In a glue dispenser, an air-driven carriage slides up and down a column. The part wanted here holds the pump head out in front of that carriage. Datum: the carriage's front face, on its centre line, at the height of the part's underside.

- Carriage: flat face 66 mm wide, four M5 threads at 21 mm each side, 10 and 37 mm up.
- Air cylinder: its joint has an M8 stud 10 mm long, pointing down, 15 mm in front of the face, seated 47 mm up. It pushes with 173 N.
- Pump head: its flat rear face stands 118 mm in front. Two M4 screws come through it on the centre line, 18 and 33 mm up, and two 4 mm dowels locate it at 8 mm each side, 26 mm up.
- Worst case: the nozzle, 132.5 mm in front of the face, lands on something solid.
- Keep it light, since it moves on every cycle. Yearly quantity: 200.

With the nozzle blocked, the flange sees 173 N × (132.5 − 15) mm = 20 N m. That is small for aluminium, so weight and squareness decide the shape. One piece milled from 6061-T6 keeps the head square to the carriage's face without a joint to align in the arm itself. On that face the arm can still turn by about 0.6° either way, since the 5.5 mm holes leave the M5 screws 0.25 mm all round and no dowel locates the flange. So before the screws are tightened, the flange is set with both sides 5 mm in from the carriage's, at top and bottom.

An 8 mm flange, 56 mm wide, takes the four M5 screws. From it a web 26 mm wide runs out to the pump head. A window of 64 x 27 mm with 8 mm corners goes through the web and removes about 117 g. It leaves two chords 10 mm high, and the bending in them stays below 10 MPa.

The window stops 22 mm short of the front, which leaves solid metal behind the M4 threads and the pressed dowels. At the rear it starts 32 mm out, so the M8 thread for the cylinder, 12.5 mm deep, has metal all round. The edges are tumbled.

The model, in CadQuery:

```python
"""Head arm."""

import math
import cadquery as cq

SIDES = (-1, 1)
DOWEL_D = 4
DOWEL_IN = 6
G18 = 9.728  # G1/8, ISO 228
PITCH = {2.5: 0.45, 3: 0.5, 4: 0.7, 5: 0.8, 6: 1, 8: 1.25, G18: 0.907, 12: 1}
CLEAR = {2.5: 2.9, 3: 3.4, 4: 4.5, 5: 5.5, 6: 6.6, 8: 9}
COLUMN_D = 36
SLIDER_T = 10
CYLINDER_Y = -59
ARM_Z, ARM_H, ARM_FLANGE_T, ARM_FOOT_W = 211, 47, 8, 56
ARM_WEB, ARM_WINDOW = 26, (64, 27, 8)
ARM_SCREWS = [(s * 21, z) for z in (10, 37) for s in SIDES]
HEAD_Y, HEAD_Z = -176.5, 157
HEAD_D = 29
MOUNT_Z = (72, 87)
HEAD_DOWEL_X = 8
HEAD_DOWEL_Z = 80


def core_of(m):
    return round((m - PITCH[m]) * 20) / 20


def revolved(*section):
    """The solid that is revolved about z, through (diameter, z)."""
    points = [(0, 0)] + [(d / 2, z) for d, z in section]
    return cq.Workplane("XZ").polyline(points).close().revolve(360, (0, 0, 0), (0, 1, 0)).val()


def point_of(d, depth):
    """The end that a 140 degree drill leaves."""
    return [(d, -depth), (0, -depth - d / 2 * math.tan(math.radians(20)))]


def tap(m, depth):
    """A thread of that depth, in a core hole that goes on by two pitches."""
    core = depth + 2 * PITCH[m]
    return revolved((m, 0), (m, -depth), (core_of(m), -depth), *point_of(core_of(m), core))


def dowel_hole(d, depth):
    """Reamed to depth, in a hole drilled a little deeper."""
    return revolved((d, 0), (d, -depth), (d - 0.2, -depth), *point_of(d - 0.2, depth + 1))


RAIL_H = 16  # from the column's face, on which the rails lie, to the carriage's back
RAIL_Y = -COLUMN_D / 2
SLIDER_Y = RAIL_Y - RAIL_H
ARM_Y = SLIDER_Y - SLIDER_T
ARM_L = ARM_Y - HEAD_Y - HEAD_D / 2

rise = HEAD_Z - ARM_Z
thread_m8 = tap(8, 12.5)
thread_m4 = tap(4, 12)
dowel_seat = dowel_hole(DOWEL_D, DOWEL_IN)

flange = cq.Workplane("XY").box(ARM_FOOT_W, ARM_FLANGE_T, ARM_H, centered=(True, False, False)).translate((0, -ARM_FLANGE_T, 0))
web = cq.Workplane("XY").box(ARM_WEB, ARM_L, ARM_H, centered=(True, False, False)).translate((0, -ARM_L, 0))

window_l, window_h, window_r = ARM_WINDOW
window = (
    cq.Workplane("YZ", origin=(0, -ARM_L / 2 - 5, ARM_H / 2))
    .rect(window_l, window_h)
    .extrude(ARM_WEB, both=True)
    .edges("|X")
    .fillet(window_r)
)

back = cq.Workplane("XZ")
top = cq.Workplane("XY", origin=(0, CYLINDER_Y - ARM_Y, ARM_H))
front = cq.Workplane("XZ", origin=(0, -ARM_L, 0))

result = (
    flange.union(web)
    .cut(window)
    .copyWorkplane(back)
    .pushPoints(ARM_SCREWS)
    .circle(CLEAR[5] / 2)
    .cutBlind(ARM_FLANGE_T)
    .copyWorkplane(top)
    .pushPoints([(0, 0)])
    .cutEach(lambda loc: thread_m8.moved(loc), True)
    .copyWorkplane(front)
    .pushPoints([(0, z + rise) for z in MOUNT_Z])
    .cutEach(lambda loc: thread_m4.moved(loc), True)
    .copyWorkplane(front)
    .pushPoints([(s * HEAD_DOWEL_X, HEAD_DOWEL_Z + rise) for s in SIDES])
    .cutEach(lambda loc: dowel_seat.moved(loc), True)
)
```
